- Purpose: carries one of the four wheels of a 55 kg skid-steered rover and drives it.
- Datum: inboard face of the inner bearing; distances in mm, outward positive.
- Bearings 20 × 42 × 12 at 0 to 12 and 50 to 62, with a loose spacer between their inner rings. The axle must hold the rings endways.
- Clamp coupling, 14 mm bore with a 5 mm key, from −25 to −5.
- Lip seal for a 25 mm shaft, from 65 to 72.
- Wheel hub, 20 mm bore with a 6 mm key, from 74 to 102, held by an M8 bolt and end washer.
- Wheel's middle plane at 61, tyre radius 175.
- Loads: 930 N radial with 650 N sideways at the tread; torque 20 N m running, 40 N m from the brake.
- Mud and water outside the seal.
- 240 a year.

The side force decides the diameter. At the hub's inner end the moment is 650 × 0.175 + 930 × 0.013 = 126 N m. The 20 mm seat, weakened by its keyway, has about 640 mm³, so the stress is near 200 MPa. C45 yields at about 300 MPa or more. The 14 mm end sees about 84 MPa in torsion at 40 N m.

The 930 N is more than the whole rover weighs, so it comes only as a shock, and yield is the test for it. The everyday load must pass for fatigue, as the bending reverses with each turn of the wheel. A quarter of the weight is 135 N, with 95 N sideways in the same proportion: 95 × 0.175 + 135 × 0.013 = 18 N m, or 29 MPa. Even tripled by a notch it stays under 90 MPa, and C45 bears about 250 MPa of reversed bending. Sharp inner corners at the ends of the 25 mm collar could more than triple it, though, and a grinding wheel can't leave a sharp corner. Each therefore has a radius of 0.4 mm, which keeps the rise under threefold and clears the bearing's 0.6 mm corner and the hub's 0.5 mm chamfer.

The axle is turned, 128 mm long, with diameters 14, 20, 25 and 20 mm. The 25 mm collar is both seal track and shoulder for the outer bearing. A circlip groove inboard of the inner bearing closes the stack. Between the seats the shaft drops to 19.8 mm, so the outer bearing passes freely there on its way to its own seat.

Bearing seats and seal track are ground. Mud under the lip would groove soft C45, about 200 HB, so the track is induction-hardened to 55 HRC before it is ground. The hard band is 1 mm deep and runs from 65 to 71, so it ends short of the collar's corner radii, and of the zinc, whose plating bath can make hard steel brittle. The outer end stops 1 mm short of the hub, so the washer clamps the hub and not the axle. Zinc protects the steel. On the ground faces, though, 8 µm of zinc would add 16 µm to a bearing seat with a tolerance of 13 µm, and the lip would wear it off the track. Those faces are masked and then greased. On the collar the mask ends at 72, the seal's outer face, so that the steel beyond keeps its zinc, and the gap from there to the lip is packed with grease against rust.

The part in FreeCAD (millimetres):

```python
"""Axle. z runs outward from its inboard end, so the brief's datum lies at z = 27.

Names that end in _X hold distances from the rover's middle plane, where the datum lies at 294.
"""

import FreeCAD as App
import Part
from FreeCAD import Vector

LEAD_IN = 0.5
BEARING_BORE = 20
BEARING_W = 12
BEARING_X = (294, 344)
JOURNAL_D = 25  # the seal's track, induction-hardened to 55 HRC, then ground
SHAFT_D, STUB_X, STUB_L, AXLE_END_X, AXLE_TAP = 14, 267, 22, 395, 22
CLIP_GROOVE_D = 19
CLIP_GROOVE_W = 1.3
RELIEF_D, RELIEF_LAND = 19.8, 2  # the axle between its two bearing seats
SHAFT_KEY, HUB_KEY = (5, 20, 3), (6, 20, 3.5)  # DIN 6885: width, length, depth in the shaft
SHAFT_KEY_X, HUB_KEY_X = (255, 278), 381.5
HUB_X = 368
SEAT_FIT = 0.02
PRESS_FIT = 0.01
CORNER_R = 0.4  # in the inner corners at the collar's ends; clears the chamfers of bearing and hub


def stepped(steps, z0):
    """The (radius, z) line of a turned face from (diameter, end z) steps. Each free corner has a lead-in."""
    line = []
    for k, (d, z1) in enumerate(steps):
        first = LEAD_IN if k == 0 or d - steps[k - 1][0] > 4 * LEAD_IN else 0
        last = LEAD_IN if k == len(steps) - 1 or d - steps[k + 1][0] > 4 * LEAD_IN else 0
        line += [(d / 2 - first, z0), (d / 2, z0 + first)] if first else [(d / 2, z0)]
        line += [(d / 2, z1 - last), (d / 2 - last, z1)] if last else [(d / 2, z1)]
        z0 = z1
    return line


def groove(d0, d1, z, width):
    """The ring of a groove between two diameters, from z on."""
    base = Vector(0, 0, z)
    return Part.makeCylinder(d1 / 2, width, base).cut(Part.makeCylinder(d0 / 2, width, base))


AXLE_L = AXLE_END_X - STUB_X
AXLE_OUT = stepped([(SHAFT_D - SEAT_FIT, STUB_L), (BEARING_BORE + PRESS_FIT, BEARING_X[1] + BEARING_W - STUB_X), (JOURNAL_D, HUB_X - STUB_X), (BEARING_BORE - SEAT_FIT, AXLE_L)], 0)
COLLAR_ENDS = (BEARING_X[1] + BEARING_W - STUB_X, HUB_X - STUB_X)
AXLE_GROOVE_Z = BEARING_X[0] - CLIP_GROOVE_W - STUB_X
AXLE_RELIEF = (BEARING_X[0] + BEARING_W + RELIEF_LAND - STUB_X, BEARING_X[1] - RELIEF_LAND - STUB_X)
AXLE_KEYWAYS = [(SHAFT_KEY, SHAFT_D, SHAFT_KEY_X[1] - STUB_X), (HUB_KEY, BEARING_BORE, HUB_KEY_X - STUB_X)]


def keyway(key, shaft, z):
    """The cutter of a keyway: its floor on the shaft's +x side, its length along z."""
    x, r = shaft / 2 - key[2], key[0] / 2
    low, high = z - key[1] / 2, z + key[1] / 2
    slot = Part.Wire([
        Part.LineSegment(Vector(x, r, low + r), Vector(x, r, high - r)).toShape(),
        Part.Arc(Vector(x, r, high - r), Vector(x, 0, high), Vector(x, -r, high - r)).toShape(),
        Part.LineSegment(Vector(x, -r, high - r), Vector(x, -r, low + r)).toShape(),
        Part.Arc(Vector(x, -r, low + r), Vector(x, 0, low), Vector(x, r, low + r)).toShape(),
    ])
    return Part.Face(slot).extrude(Vector(key[0], 0, 0))


section = [Vector(r, 0, z) for r, z in [(0, 0)] + AXLE_OUT + [(0, AXLE_L), (0, 0)]]
axle = Part.Face(Part.makePolygon(section)).revolve(Vector(0, 0, 0), Vector(0, 0, 1), 360)
rings = [e for e in axle.Edges if isinstance(e.Curve, Part.Circle)]
corners = [e for e in rings if e.Curve.Radius < JOURNAL_D / 2 - 1 and min(abs(e.Curve.Center.z - z) for z in COLLAR_ENDS) < 0.01]
axle = axle.makeFillet(CORNER_R, corners)
axle = axle.cut(groove(CLIP_GROOVE_D, JOURNAL_D, AXLE_GROOVE_Z, CLIP_GROOVE_W))
axle = axle.cut(groove(RELIEF_D, JOURNAL_D, AXLE_RELIEF[0], AXLE_RELIEF[1] - AXLE_RELIEF[0]))
for key, shaft, z in AXLE_KEYWAYS:
    axle = axle.cut(keyway(key, shaft, z))
axle = axle.cut(Part.makeCylinder(8 / 2, AXLE_TAP, Vector(0, 0, AXLE_L - AXLE_TAP)))

result = axle
Part.show(result)
```
